Where the cord enters a limit switch, we need a piece that seals it to IP65 and keeps it from kinking at the wall. The cord is round, 6 to 8 mm, and is clipped to the machine, so there is no pull to hold.

Datum: the cord's axis at the outer face of the cover's end wall.
- Wall: 1.5 thick, with a notch 12 wide, round above the axis and open at the bottom. The notch's foot is 7.65 below the axis, where the joint's gasket lies.
- Inside the wall: 15 wide between two screw posts.
- Outside: metal feet stand 13.4 apart, their tops 7.6 below the axis.
- Length outside the wall: 24 at most.

It comes off with the cover and must stay in it. Oil, -15 to 70 °C; 200,000 a year.

The notch is open below, so the piece can slide up into it and be trapped by the gasket when the cover goes down. Its neck has the notch's shape but 0.35 mm more at the sides and top, and that squeeze makes the seal. A flange 14.6 mm wide and 1.4 mm thick lies behind the wall, between the posts. Outside, a foot 13 mm wide fills the space under the round body and passes between the metal feet.

The 7 mm bore grips thick cords. A 6 mm cord would be loose in it, so a lip of 5.4 mm, 0.8 mm thick, stands at the inner end.

The body is 21.5 mm long: 15 mm across for the first 5 mm, then tapering to 11 mm. Three grooves, 2 mm wide and 1.8 mm deep, leave walls of 2.2 mm near the cover and 1.2 mm at the last groove, so the bend grows softer outward.

It is pressed in nitrile between halves that part along the axis, round a core pin.

The part in CadQuery (millimetres):

```python
"""Boot, placed as in the switch: the brief's datum is at (0, -23.2, 15.1), the cord leaves toward -Y, and Z is up."""

from math import radians, tan
import cadquery as cq

DRAFT, EDGE_R, PLAY = 1, 0.4, 0.1
FAR = 60  # depth of the bore's cut, right through the boot
RIM_Z = 6.5
GASKET_SQUEEZED = 0.95
COVER_Y = (-23.2, 23.5)
COVER_WALL = 1.5
COVER_Z = RIM_Z + GASKET_SQUEEZED
CABLE_Z, NOTCH_D = 15.1, 12
BOOT_L, BOOT_ROOT, BOOT_END, BOOT_BORE, BOOT_MOUTH = 21.5, 15, 11, 7, 8.4  # for a cord of 7.5 to 8
BOOT_LIP_D, BOOT_LIP_T = 5.4, 0.8  # an inner lip seals thinner cords, from 6
BOOT_GROOVES, BOOT_GROOVE_AT, BOOT_PITCH, BOOT_GROOVE_W, BOOT_GROOVE_DEPTH = 3, 5, 4.2, 2, 1.8
BOOT_FOOT_W, BOOT_FOOT_L = 13, 2.5
BOOT_FLANGE_D, BOOT_FLANGE_T, BOOT_SQUEEZE = 14.6, 1.4, 0.35


def arch(d, y, draft=DRAFT):
    """The shape of the cable notch between two y: round above the cable's axis, open to the cover's rim."""
    foot = d / 2 + (CABLE_Z - COVER_Z) * tan(radians(draft))
    return (
        cq.Workplane("XZ", origin=(0, y[1], 0))
        .moveTo(-d / 2, CABLE_Z)
        .lineTo(-foot, COVER_Z)
        .lineTo(foot, COVER_Z)
        .lineTo(d / 2, CABLE_Z)
        .threePointArc((0, CABLE_Z + d / 2), (-d / 2, CABLE_Z))
        .close()
        .extrude(y[1] - y[0])
    )


outer, inner = COVER_Y[0], COVER_Y[0] + COVER_WALL + PLAY
radius = lambda z: (BOOT_ROOT - (BOOT_ROOT - BOOT_END) * (z - BOOT_GROOVE_AT) / (BOOT_L - BOOT_GROOVE_AT)) / 2
profile = [(0, 0), (BOOT_ROOT / 2, 0)]
for k in range(BOOT_GROOVES):
    a = BOOT_GROOVE_AT + k * BOOT_PITCH
    b, root = a + BOOT_GROOVE_W, radius(a) - BOOT_GROOVE_DEPTH
    profile += [(radius(a), a), (root, a), (root, b), (radius(b), b)]
profile += [(BOOT_END / 2, BOOT_L), (0, BOOT_L)]
ribs = (
    cq.Workplane(cq.Plane(origin=(0, outer, CABLE_Z), xDir=(1, 0, 0), normal=(0, 0, -1)))
    .polyline(profile)
    .close()
    .revolve(360, (0, 0, 0), (0, 1, 0))
    .edges("%CIRCLE and (not >Y)")
    .fillet(EDGE_R)
)
foot = cq.Workplane(origin=(0, outer - BOOT_FOOT_L, COVER_Z)).box(
    BOOT_FOOT_W, BOOT_FOOT_L, CABLE_Z - COVER_Z, centered=(True, False, False)
)
lip = (
    cq.Workplane("XZ", origin=(0, inner + BOOT_FLANGE_T, CABLE_Z))
    .circle(BOOT_MOUTH / 2)
    .circle(BOOT_LIP_D / 2)
    .extrude(BOOT_LIP_T)
)
boot = (
    ribs.union(foot)
    .union(arch(NOTCH_D + 2 * BOOT_SQUEEZE, (outer, inner)))
    .union(arch(BOOT_FLANGE_D, (inner, inner + BOOT_FLANGE_T), 0))
    .faces("<Y")
    .workplane(centerOption="CenterOfMass")
    .cskHole(BOOT_BORE, BOOT_MOUTH, 60, FAR)
    .union(lip)
)

result = boot
```
